A film slitter's unwind stand shifts sideways by 75 mm either way to follow the film's edge, and its right half runs on two profile rails that need a flat, level base on an uneven hall floor, one a machine and 30 a year. With the middle of the front rail as datum, both rails run across the machine, 34 mm wide and 300 mm long with M8 screws every 80 mm, and the rear one lies 805 mm behind. Half of a 1450 kg roll, 7.1 kN, hangs up to 205 mm in front of the front rail, and about 8 kN of the stand's own weight, an estimate, rests between the rails; the floor takes M16 anchors, and the stand's lower edge passes 80 mm above it.

Both rails share one plate, 500 × 1320 × 25 mm, so their distance and parallelism are set on the milling machine and not on the floor. The overhanging roll alone loads the front rail with 7.1 × 1010 / 805 = 8.9 kN and lifts at the rear one, which the stand's weight holds down.

Each rail lies in a seat 2 mm deep and 38 mm wide. It is pushed against one milled edge, and the spare 4 mm leave room to do so. Under the seats 23 mm remain for the M8 threads.

Four M20 threads take jack screws that level the plate. Grout is then poured through two windows of 320 × 240 mm, so that the plate rests on its whole underside. The windows also save 2 × 0.32 × 0.24 × 0.025 × 7850 = 30 kg. Four 17.5 mm holes take the anchors.

S235 is plasma cut and stress relieved first, so that it stays flat when the faces, seats and holes are machined.

CAD program (CadQuery, mm):

```python
"""Right sole plate. Origin: on its underside, 285 behind the middle of the front rail; x points outward, y to the rear."""

import cadquery as cq

CLEAR = {4: 4.5, 5: 5.5, 6: 6.6, 8: 9, 10: 11, 12: 13.5, 16: 17.5, 20: 22}  # ISO 273
RAIL_W = 34
RAIL_PITCH = 80
SOLE_X, SOLE_Y, SOLE_T = (1310, 1810), (-370, 950), 25
SOLE_JACK = (1350, -20)
FLUSH_JACKS, SOLE_ANCHORS = [(1570, -215), (1770, 250), (1560, 850)], [(1350, 40), (1770, 310), (1350, 910), (1700, 910)]
GROUT_WINDOW, GROUT_WINDOWS_Y = (320, 240), (320, 690)  # the grout is poured through them
GUIDE_RAIL_L = 300
GUIDE_RAIL_X = 1570
GUIDE_RAIL_Y = (-285, 520)
GUIDE_BED, RAIL_SEAT_W, SEAT_R = SOLE_T - 2, 38, 8  # each rail lies against one edge of a milled seat


def row(pitch, count):
    return [pitch * (k - (count - 1) / 2) for k in range(count)]


def middle(span):
    return (span[0] + span[1]) / 2


def length(span):
    return span[1] - span[0]


def plate(w, h, t, r, z=0, about=(0, 0)):
    return (
        cq.Workplane("XY", origin=(*about, z))
        .box(w, h, t, centered=(True, True, False))
        .edges("|Z")
        .fillet(r)
    )


def rail_holes(long):
    return row(RAIL_PITCH, int((long - 20) // RAIL_PITCH) + 1)


def rail_seat(long, edge):
    """Cutter for a rail's seat, from the datum edge at y = edge."""
    return plate(
        long + 2 * (SEAT_R + 2), RAIL_SEAT_W, SOLE_T - GUIDE_BED, SEAT_R,
        z=GUIDE_BED, about=(0, edge + RAIL_SEAT_W / 2),
    )


sole_x = middle(SOLE_X) - GUIDE_RAIL_X

sole = plate(length(SOLE_X), length(SOLE_Y), SOLE_T, 5, about=(sole_x, middle(SOLE_Y)))
for y in GROUT_WINDOWS_Y:
    sole = sole.cut(plate(*GROUT_WINDOW, SOLE_T, 30, about=(sole_x, y)))
for y in GUIDE_RAIL_Y:
    sole = sole.cut(rail_seat(GUIDE_RAIL_L, y - RAIL_W / 2))  # rail bed 35

sole = (
    sole.faces(">Z")
    .workplane(origin=(0, 0, SOLE_T))
    .pushPoints([(x, y) for x in rail_holes(GUIDE_RAIL_L) for y in GUIDE_RAIL_Y])
    .hole(8)
    .pushPoints([(x - GUIDE_RAIL_X, y) for x, y in [SOLE_JACK, *FLUSH_JACKS]])
    .hole(20)  # M20 levelling screws
    .pushPoints([(x - GUIDE_RAIL_X, y) for x, y in SOLE_ANCHORS])
    .hole(CLEAR[16])
)

result = sole
```
